This panel covers the right side of a router's bed from the middle leg to the rear, so that nobody reaches in among hoses. Heights are from the floor, lengths from the middle leg's centre, and depths outward from the frame's side face.

The frame offers two places to screw to: a beam from 630 to 780 high, with M5 threads at 650, and a tie from 160 to 260 high, with M5 threads at 178. The upper threads are at 120, 640 and 1160, the lower ones at 160, 590 and 1020. The rear leg ends at 1255 and the beam at 1495. The front panel's edge is 0.5 ahead of the centre.

A pinion 42.3 mm across runs along the beam at 654 high, between 11 and 31 out. Its shaft ends 8 out. A guard passes 50 out.

It must not drum or wave. 300 a year.

A flat sheet 1.46 m long would wave, so the panel is a shallow tray: one piece of 1.9 mm DC01, laser-cut and folded. Its face stands 20 off the frame, 30 inside the passing guard, and runs from 195 to 628 high.

The top return lies at 628. The pinion's lowest point is at 633, so it passes 5 above. From there a 34 lip turns up against the beam and takes the upper screws. The lip and a low screw head together stand less than 5 out, inside the shaft's end.

A matching return at the bottom ends in a 29 lip on the tie. It stops just short of the rear leg's end, because there is nothing to screw to behind it. The face runs on to 1458, where a last fold closes the end.

Six holes of 6.6 for M5 screws let the panel be lined up with its neighbour.

CAD program (FreeCAD, mm):

```python
"""Right rear skirt.

x runs to the rear from the middle leg's centre, and z up from the floor. y counts from the bed's middle:
the frame's side face lies at y = -680, and outward is -y.
"""

import FreeCAD as App
import Part
from FreeCAD import Vector

SHEET = 1.9
BEND_RADIUS = 2.5
CLEAR = {6: 6.6}
BED_SIDE = 680
TUBE = 150
LEG_X = 1180
SKIRT_Y, SKIRT_Z, SKIRT_REAR, SKIRT_LIP = 700, (195, 628), 1458, 34
CABINET_BACK = -LEG_X - TUBE / 2
X, Y, Z = Vector(1, 0, 0), Vector(0, 1, 0), Vector(0, 0, 1)


def row(count, pitch, middle=0):
    return [middle + (k - (count - 1) / 2) * pitch for k in range(count)]


def plate(x, y, z):
    """A flat piece of the sheet, from its (low, high) along each axis."""
    return Part.makeBox(x[1] - x[0], y[1] - y[0], z[1] - z[0], Vector(x[0], y[0], z[0]))


def bend(centre, first, last, along):
    """A quarter bend about centre, from the direction first to the direction last."""
    middle = (first + last).normalize()
    inner, outer = [[centre + way * radius for way in (first, middle, last)]
                    for radius in (BEND_RADIUS, BEND_RADIUS + SHEET)]
    section = Part.Wire([
        Part.Arc(*inner).toShape(),
        Part.LineSegment(inner[2], outer[2]).toShape(),
        Part.Arc(outer[2], outer[1], outer[0]).toShape(),
        Part.LineSegment(outer[0], inner[0]).toShape(),
    ])
    return Part.Face(section).extrude(along)


(low, high), out, seat = SKIRT_Z, -SKIRT_Y, -(BED_SIDE + SHEET)
legs = (0.5, -CABINET_BACK - 1)
set_back = BEND_RADIUS + SHEET
wall_end = SKIRT_REAR - set_back
shelf = (out + set_back, seat - BEND_RADIUS)
lip = (seat, seat + SHEET)

pieces = [
    # outer wall
    plate((legs[0], wall_end), (out, out + SHEET), (low + set_back, high - set_back)),
    # top flange and its lip
    bend(Vector(legs[0], shelf[0], high - set_back), -Y, Z, X * (wall_end - legs[0])),
    plate((legs[0], SKIRT_REAR), shelf, (high - SHEET, high)),
    bend(Vector(legs[0], shelf[1], high + BEND_RADIUS), -Z, Y, X * (SKIRT_REAR - legs[0])),
    plate((legs[0], SKIRT_REAR), lip, (high + BEND_RADIUS, high + SKIRT_LIP)),
    # bottom flange and its lip, between the legs
    bend(Vector(legs[0], shelf[0], low + set_back), -Y, -Z, X * (legs[1] - legs[0])),
    plate(legs, shelf, (low, low + SHEET)),
    bend(Vector(legs[0], shelf[1], low - BEND_RADIUS), Z, Y, X * (legs[1] - legs[0])),
    plate(legs, lip, (low - SKIRT_LIP + 5, low - BEND_RADIUS)),
    # rear flange
    bend(Vector(wall_end, shelf[0], low + 5), -Y, X, Z * (high - low - 10)),
    plate((SKIRT_REAR - SHEET, SKIRT_REAR), (shelf[0], -(BED_SIDE + 2)), (low + 5, high - 5)),
]
sheet = pieces[0].multiFuse(pieces[1:]).removeSplitter()

skirt_screws = [Vector(x, seat, SKIRT_Z[1] + 22) for x in row(3, 520, 640)]
tie_screws = [Vector(x, seat, SKIRT_Z[0] - 17) for x in row(3, 430, LEG_X / 2)]
for point in skirt_screws + tie_screws:
    sheet = sheet.cut(Part.makeCylinder(CLEAR[6] / 2, SHEET, point, Y))

result = sheet
Part.show(result)
```
